A union nut, in effect: it locks a drone's folding arm straight and must be worked by a wet, gloved hand.

Along the arm, outward from the hinge pin (x 0):
- The fixed stub has an M50 x 1.5 male thread, x -25 to -14, then a nose of 47.9 mm diameter to x 17.
- The arm's flange meets it there: 47.9 mm to x 20, then a cone of 20° half angle down to 44.8 mm. The arm stays at 44.8 mm until two screw heads at x 71.2.
- Unlocked, it must slide out past x 17 and stay captive on the arm.
- Peak lift is 260 N at x 588. Hand tightening gives about 5 N m.
- It may not drift when left loose anywhere along its travel; a 44 x 1.5 O-ring is available.
- Dust and daily washing.
- Needed: 2,400 a year.

The joint sees 260 × 0.588 = 153 N m, a pull of about 3.2 kN across its 48 mm. A hand can't preload that much, so the collar has to work as a stiff sleeve round both halves.

It is 52 mm long, with a 48 mm bore that fits the 47.9 mm nose closely, and a cone that draws the flange home. Thread, bore and cone are cut in one chucking, so they share an axis. Through the flutes the wall is 3 mm, and bending there is about 26 MPa, easy for 7075.

Eight millimetres of thread engage. It ends in a relief 4 mm long. Unscrewed, the collar slides 41 mm, which brings its rear end to x 19, past the joint, and its front to x 71, just short of the screw heads.

A groove in the front lip holds the O-ring, squeezed from 1.5 to 1.2 mm on the arm, as a brake. Twelve flutes, 1 mm deep, give grip on the 56 mm outside.

CAD program (CadQuery, mm):

```python
"""Lock collar."""

import math
import cadquery as cq

STUB_NOSE = -14
NOSE_D = 47.9
LOCK_D = 50
RING_X = 27
RING_GROOVE = (47.2, 2.2)
FLANGE_END = 20
CONE = 20
COLLAR_D = 56
COLLAR_START = -22
COLLAR_END = 30
COLLAR_TAPER = 4
COLLAR_BORE, COLLAR_WAY, COLLAR_ROOM, COLLAR_RELIEF = 45, 48, 50.5, 4  # it is a sleeve over nose and flange
FLUTES, FLUTE_D, FLUTE_RUN, FLUTE_DEEP, FLUTE_START = 12, 8, 3, 1, -9


def tan(angle):
    return math.tan(math.radians(angle))


def on_cone(diameter):
    return FLANGE_END + (NOSE_D - diameter) / 2 / tan(CONE), diameter / 2


COLLAR_PROFILE = [
    (COLLAR_START, LOCK_D / 2 + 0.3),
    (COLLAR_START, COLLAR_D / 2 - 1.5),
    (COLLAR_START + COLLAR_TAPER, COLLAR_D / 2),
    (COLLAR_END - COLLAR_TAPER, COLLAR_D / 2),
    (COLLAR_END, COLLAR_D / 2 - 2),
    (COLLAR_END, COLLAR_BORE / 2 + 0.4),
    (COLLAR_END - 0.4, COLLAR_BORE / 2),
    on_cone(COLLAR_BORE),
    on_cone(COLLAR_WAY),
    (STUB_NOSE + COLLAR_RELIEF, COLLAR_WAY / 2),
    (STUB_NOSE + COLLAR_RELIEF, COLLAR_ROOM / 2),
    (STUB_NOSE, COLLAR_ROOM / 2),
    (STUB_NOSE, LOCK_D / 2),
    (COLLAR_START + 0.3, LOCK_D / 2),
]
FLUTE_R = (COLLAR_D + FLUTE_D) / 2 - FLUTE_DEEP

collar = cq.Workplane("XZ").polyline(COLLAR_PROFILE).close().revolve(360, (0, 0, 0), (1, 0, 0))

groove_d, groove_width = RING_GROOVE
groove = (
    cq.Workplane("YZ", origin=(RING_X - groove_width / 2, 0, 0))
    .circle(groove_d / 2)
    .extrude(groove_width)
)

flutes = (
    cq.Workplane("YZ", origin=(FLUTE_START, 0, 0))
    .polarArray(FLUTE_R, 0, 360, FLUTES)
    .slot2D(FLUTE_RUN + FLUTE_D, FLUTE_D, 90)
    .extrude(COLLAR_END - FLUTE_START)
)

result = collar.cut(groove).cut(flutes)
```
